The arm of a palletizer bolts to this plate, which is the front of the lift carriage. Origin at the middle of its lower edge, y across, z up.

Behind it, two side cheeks are welded on with their inner faces at y ±197, from z 0 to 401. The one at y -197 also has an ear for the cable chain, which stands 62 mm out in front of this plate's face from z 293 to 401. The arm's flange is 17 mm thick and held by M12 x 35 screws at y ±170, z 55 and 265, and at y ±135 and ±170, z 385 and 457, with 10 mm dowels at y ±110, z 55. The arm's two tubes meet the flange between y 108 and 188 on each side.

The carriage's guide blocks sit further back. Their M8 cap screws (13 mm heads) go in from the front at y ±115 and ±165, z 29, 101, 349 and 421. The M10 cap screws (16 mm heads) that hold the ball screw's nut beam go in from the front too, at y ±82, z 351 and 387. A grease gun must also reach a nipple at y 0, z 380.

The arm pulls down with 7.5 kNm, and with about 13 kNm sideways when the swing hits its stop. 100 a year.

The arm's direction depends on this face, so it is machined last. A 25 mm S355 plate is laser-cut, welded between the cheeks, stress-relieved, then faced to 22 mm parallel to the block seats and drilled. Beside the ear a long end mill does the facing, since a face mill can't run out over that edge.

It measures 394 x 480 mm: the full width between the cheeks, and 23 mm above the top screw row. The arm screws get 18 mm of thread, one and a half diameters. Taking both moments at once, the worst screw sees roughly 8 kN, little for an M12 of class 10.9.

A 186 x 365 mm window opens the middle for the grease gun and for the nut beam's screws, whose heads pass its sides with 3 mm to spare. It costs little stiffness, because the tubes push on the 104 mm strips beside it, right next to the cheeks. Sixteen 15 mm holes let the block screws through, heads and all, so the carriage can be bolted to its blocks as one welded piece.

The part in build123d (millimetres):

```python
"""Carriage plate."""

from functools import cache
from build123d import *

REAR = (1, 0, 0)
TO_FAR = (0, 1, 0)
CUT = Mode.SUBTRACT
MILLED = 3  # taken off pads and flanges, once their frame is welded and stress-relieved


def grid(us, vs):
    return [(u, v) for u in us for v in vs]


def pair(half, middle=0):
    return (middle - half, middle + half)


LIFT_RAIL_Y = 140
BLOCK_HOLES = {35: grid(pair(36), pair(25)), 25: grid(pair(17.5), pair(17.5))}
CARRIAGE_Z = 765
CARRIAGE_TOP = 1245
CHEEK_INSIDE = 197
CARRIAGE_T = 25 - MILLED
LIFT_BLOCKS = (830, 1150)
KEY_HOLE = 15
LIFT_BLOCK_SCREWS = [(y + v, z + u) for y, z in grid(pair(LIFT_RAIL_Y), LIFT_BLOCKS) for u, v in BLOCK_HOLES[35]]
FLANGE_BOLTS = grid(pair(170), (820,)) + grid(pair(170), (1030,)) + grid((-170, -135, 135, 170), (1150,)) + grid((-170, -135, 135, 170), (1222,))
FLANGE_DOWELS = grid(pair(110), (820,))


def front_view(y=0, z=0):
    return Plane((0, -y, -z), x_dir=TO_FAR, z_dir=REAR)


def rect(us, vs, radius=0, mode=Mode.ADD):
    size = abs(us[1] - us[0]), abs(vs[1] - vs[0])
    with Locations((sum(us) / 2, sum(vs) / 2)):
        RectangleRounded(*size, radius, mode=mode) if radius else Rectangle(*size, mode=mode)


def circles(points, d, mode=CUT):
    with Locations(*points):
        Circle(d / 2, mode=mode)


@cache
def make_carriage_plate():
    with BuildPart() as p:
        with BuildSketch(front_view(0, CARRIAGE_Z)):
            rect(pair(CHEEK_INSIDE), (CARRIAGE_Z, CARRIAGE_TOP))
            rect(pair(93), (815, 1180), 12, CUT)
            circles(LIFT_BLOCK_SCREWS, KEY_HOLE)  # the block screws go in through these
            circles(FLANGE_BOLTS, 12)
            circles(FLANGE_DOWELS, 10)
        extrude(amount=CARRIAGE_T)
    return p.part


result = make_carriage_plate()
```
